In a model Stirling engine a light glass displacer, closed at its far end, shuttles 14 mm on a steel rod at up to about 1,500 rpm. Design the piece that closes its open end and joins it to the rod. The glass is 14 mm outside with a 1 mm wall, and its bore can stray by 0.2 mm; the rod's plain end is 2.98 mm across. The joined end dips into a 15 mm bore and needs air round it, and there is room for 2 mm beyond the glass's mouth. The 4 g glass pulls on the joint with about 0.7 N at each reversal, in warm air well below 200 °C. Make 1,000 a year.

Mass on the rod shakes the whole engine, so the plug is turned from aluminium and weighs about 2 g. Bore and outside come from one chucking, which keeps the rod central.

Glass this loose in size can't take a press fit. The 11.5 mm spigot leaves 0.25 mm all round in the nominal 12 mm bore, filled with heat-resistant silicone. So loose a spigot can't centre the glass, which in a 12.2 mm bore could set 0.35 mm off, or askew, and rub. A jig therefore holds the glass true to the rod while the silicone cures. The soft joint also takes up the difference in expansion between aluminium and glass. A load of 0.7 N is slight for a spigot 6 mm long.

A 1 mm flange stops against the glass's mouth. At 14 mm it matches the glass and keeps 0.5 mm of air round it in the 15 mm bore. The 3 mm hole runs through all 7 mm, giving the rod a long bonded joint. A 0.3 mm chamfer leads the spigot in.

CAD program (FreeCAD, mm):

```python
"""Displacer plug."""

import FreeCAD as App
import Part
from FreeCAD import Vector

DISPLACER_D = 14
PLUG_D, PLUG_L, PLUG_FLANGE = 11.5, 7, 1
ROD_D = 3
EDGE = 0.3


flange = Part.makeCylinder(DISPLACER_D / 2, PLUG_FLANGE)
plug = Part.makeCylinder(PLUG_D / 2, PLUG_L - PLUG_FLANGE, Vector(0, 0, PLUG_FLANGE))
top_edges = [e for e in plug.Edges if e.BoundBox.ZMin > PLUG_L - 0.01]
plug = plug.makeChamfer(EDGE, top_edges)
rod_hole = Part.makeCylinder(ROD_D / 2, PLUG_L + 2, Vector(0, 0, -1))

result = flange.fuse(plug).cut(rod_hole).removeSplitter()
Part.show(result)
```
